- Closes the bottom of a wafer robot's round housing, ties its three uprights together, and carries its plug and vacuum connection.
- Datum: the robot's axis, with z 0 at the uprights' lower ends.
- Spine: 84 wide, y 106 to 118.7; M6 threads at x -28, 0 and 28, y 112.35.
- Two tie rods, 16 across, M5 threads: on radius 112 at 210° and 330°.
- Sheet can: 257 inside, 260 outside, ending at z -2.
- Socket, fitted from below: its insert, 34 × 64 with corners rounded to 6, passes up at (-35, -5); M4 screws at ±16 and ±41.5 from there.
- Vacuum union, from below at (-72, -32): M12 thread 12 long, hexagon 14, nut 4 thick on top.
- Load: the turning drive twists the uprights with up to 25 N m.
- Yearly need: 60.

What is asked for is a lid that also braces. A disc of 12.7 plate in 6061, cut on a router, joins spine and rods into a cage. At their radius the drive's twist comes to 25 / 0.112 = 220 N, which the plate carries in its own plane.

The rim is 260 across, flush with the can. A spigot 2 high and 256.5 across enters the can with about 0.25 all round, so the can is centred and needs no screws here.

The spine's M6 heads are sunk 7 from below, and 5.7 of plate stays under them. The tie rods' screws pass plain holes.

For the socket there is a window of 36 × 66, 1 larger all round than the insert, with four M4 threads beside it.

The union can't span the full plate: 12.7 + 4 for its nut is more than its 12 of thread. A seat 20 across thins the plate to 6.35 there.

The model, in CadQuery:

```python
"""Robot floor."""

import math
import cadquery as cq


def grid(us, vs):
    return [(u, v) for u in us for v in vs]


def pair(half, middle=0):
    return (middle - half, middle + half)


def about(centre, points):
    return [(centre[0] + u, centre[1] + v) for u, v in points]


def polar(length, angle):
    return (length * math.cos(math.radians(angle)), length * math.sin(math.radians(angle)))


SHEET = 1.52
PLATE_6 = 6.35
PLATE_13 = 12.7
CLEAR = {2: 2.4, 3: 3.4, 4: 4.5, 5: 5.5, 6: 6.6, 8: 9, 12: 13.5}
HEAD = {2: 3.8, 3: 5.5, 4: 7, 5: 8.5, 6: 10, 8: 13}
CAN_D = 260
CAN_LAP = 2
SPINE_Y = 106
ROBOT_SOCKET = (-35, -5)
ROBOT_SOCKET_HOLES = grid(pair(16), pair(41.5))
ROBOT_INSERT = (34, 64)
ROBOT_UNION = (-72, -32)
UNION_SEAT = (20, PLATE_6)
TIE_RODS = [polar(112, angle) for angle in (210, 330)]
SPINE_SCREWS = grid((-28, 0, 28), [SPINE_Y + PLATE_13 / 2])
UNION_D = 12  # the vacuum's bulkhead union, M12 x 1

underside = cq.Workplane("XY", origin=(0, 0, -PLATE_13))

window = (
    cq.Workplane("XY", origin=(*ROBOT_SOCKET, -PLATE_13))
    .box(ROBOT_INSERT[0] + 2, ROBOT_INSERT[1] + 2, PLATE_13, centered=(True, True, False))
    .edges("|Z")
    .fillet(7)
)

floor = (
    cq.Workplane("XY", origin=(0, 0, -PLATE_13))
    .circle(CAN_D / 2)
    .extrude(PLATE_13 - CAN_LAP)
    .faces(">Z")
    .workplane()
    .circle((CAN_D - 2 * SHEET - 0.5) / 2)
    .extrude(CAN_LAP)
    .copyWorkplane(underside)
    # Counterbores that sink a cap screw's head just under the face.
    .pushPoints(SPINE_SCREWS)
    .circle(CLEAR[6] / 2)
    .cutBlind(PLATE_13)
    .pushPoints(SPINE_SCREWS)
    .circle((HEAD[6] + 1) / 2)
    .cutBlind(6 + 1)
    .pushPoints(TIE_RODS)
    .circle(CLEAR[5] / 2)
    .cutBlind(PLATE_13)
    .cut(window)
    .pushPoints(about(ROBOT_SOCKET, ROBOT_SOCKET_HOLES))
    .circle(4 / 2)
    .cutBlind(PLATE_13)
    .pushPoints([ROBOT_UNION])
    .circle((UNION_D + 0.5) / 2)
    .cutBlind(PLATE_13)
    .pushPoints([ROBOT_UNION])
    .circle(UNION_SEAT[0] / 2)
    .cutBlind(PLATE_13 - UNION_SEAT[1])
)

result = floor
```
